A telescopic rod rattles slightly in its guide once it is locked. This hand screw presses on it from above and takes out the play.
- Rod: 25 mm, hardened stainless steel. It must not be scored, since it slides through the guide again afterwards.
- Guide block: a through thread M10, 32.5 mm long, from its top face down to the rod's surface.
- Knob: a 25 mm ball with an M8 thread 12.5 mm deep. It is fixed with thread lock, so that it doesn't come off when the screw is loosened. Its flat must stay at least 12 mm above the block when the screw is tight, to leave room for fingers.
- A hand gives the knob about 1 N m.
- The screw may be taken right out for cleaning. Yearly need: 100.

The rod must stay smooth, so the screw has to be the softer partner. I take brass C360, nickel plated except on the tip's face. Nickel is much harder than brass and can come close to the rod's hardness, so the tip is faced to bare brass after plating. It is turned from 10 mm bar and threaded at both ends.

With 1 N m on an M10 thread the tip presses with roughly 500 N. The tip is flat and 7.6 mm wide, with a chamfered edge that also starts the thread. The body is 48 mm long, which puts the knob's flat 15.5 mm above the block when the tip touches the rod. Only the lower 36 mm are threaded, enough for the block's whole 32.5 mm.

Above the shoulder a 6.2 mm neck gives the M8 thread its run-out, so the ball can be screwed right down. The chamfer at the body's upper end is only 0.3 mm, which leaves a shoulder 9.4 mm across for the ball's flat to seat on squarely. A 1.2 mm chamfer like the tip's would leave 7.6 mm, narrower than the M8 hole, and the ball would wedge on the cone. The neck is the thinnest place and sees 21 MPa in torsion. The stud reaches 11 mm into the ball and stays clear of the hole's bottom.

CAD program (CadQuery, mm):

```python
"""Clamp screw. Its flat tip at the origin bears on the rod; a ball knob sits on its end."""

import cadquery as cq

CLAMP_L = 48

# (diameter, z)
# the upper chamfer is small, so that the shoulder stays wider than the knob's M8 hole
steps = [
    (7.6, 0),
    (10, 1.2),
    (10, CLAMP_L - 0.3),
    (9.4, CLAMP_L),
    (6.2, CLAMP_L),
    (6.2, CLAMP_L + 2.5),
    (8, CLAMP_L + 2.5),
    (8, CLAMP_L + 10),
    (6, CLAMP_L + 11),
]

result = (
    cq.Workplane("XZ")
    .polyline([(0, 0)] + [(d / 2, z) for d, z in steps] + [(0, CLAMP_L + 11)])
    .close()
    .revolve(360, (0, 0), (0, 1))
)
```
